What we need is a plug that keeps dirt off the charging contacts of a pool cleaner. The socket behind it is watertight by itself, so the plug only has to keep the contacts clean and stay in under water.

It sits in a round well in the underside of the machine. From that underside, going in:
- mouth 20.4 mm across, tapering to 19.0 mm at 1 mm;
- bore 19.0 mm, narrowing to 18.8 mm at 10 mm;
- the socket's face, 18 mm across, at 7.5 mm.

Outward there is 6.5 mm before the runners on which the machine is set down. The nearest neighbour on the surface is 17 mm from the well's centre.

Owners pull it out with wet fingers before every charge, several hundred times in its life. Chlorinated water, sun. 40,000 a year.

A plug pulled hundreds of times should grip by its own elasticity. Pressed silicone does that, and withstands chlorine and sun.

The body is 18.4 mm across, so it enters the well loosely. Two ribs round it measure 20 mm and are squeezed by about 0.5 mm on each side; they hold the plug and wipe the bore. The plug is hollow behind them, with a wall of 2 to 2.5 mm, so that it gives way and goes in by thumb. It reaches 7 mm deep, 0.5 mm short of the socket.

With unbroken ribs the plug does not stay in when wet. The inner rib closes the well with 5.6 mm still to go, and the air behind it, with that in the socket's mouth, shrinks from about 3.2 to 1.6 cm³. That is 1 bar over on 280 mm², which pushes the plug out with about 28 N; wet ribs hold roughly half of that. So both ribs have a notch in line, 1 mm wide and cut down to the 18.4 mm body, which lets the air out until the flange lands. Some water will pass there too, which the socket withstands.

A flange 23 mm across and 1.8 mm thick covers the mouth and stops the plug at its depth.

A fin 14 mm long and 2.4 mm thick gives wet fingers something to pinch. It ends 6 mm below the underside, so the runners touch the ground first. The mould parts at the flange's shoulder, and the soft ribs strip out of the steel without slides.

The model, in CadQuery:

```python
"""Port plug. Keeps the contacts of the sealed socket clean. Two ribs grip in the well; the fin is for the fingers."""

import cadquery as cq

PORT_D = 19

r = PORT_D / 2
ribs = [p for z in (2.4, 5.3) for p in ((r - 0.3, z - 1.2), (r + 0.5, z - 0.6), (r + 0.5, z + 0.6), (r - 0.3, z + 1.2))]
plug = (
    cq.Workplane("XZ")
    .polyline([(0, -1.8), (r + 2, -1.8), (r + 2, 0), (r - 0.3, 0), *ribs, (r - 0.6, 7), (r - 2.6, 7), (r - 2.8, 0.6), (0, 0.6)])
    .close()
    .revolve(360, (0, 0, 0), (0, 1, 0))
    .faces("<Z")
    .edges()
    .fillet(0.6)
)
fin = (
    cq.Workplane("YX", origin=(0, 0, -1))
    .placeSketch(cq.Sketch().rect(2.4, 14).vertices().fillet(1))
    .extrude(5, taper=3)
)
# a notch through both ribs lets the air out of the well
notch = cq.Workplane("XY", origin=(0, r + 0.65, 1)).box(1, 2, 6, centered=(True, True, False))

result = plug.union(fin).cut(notch)
```
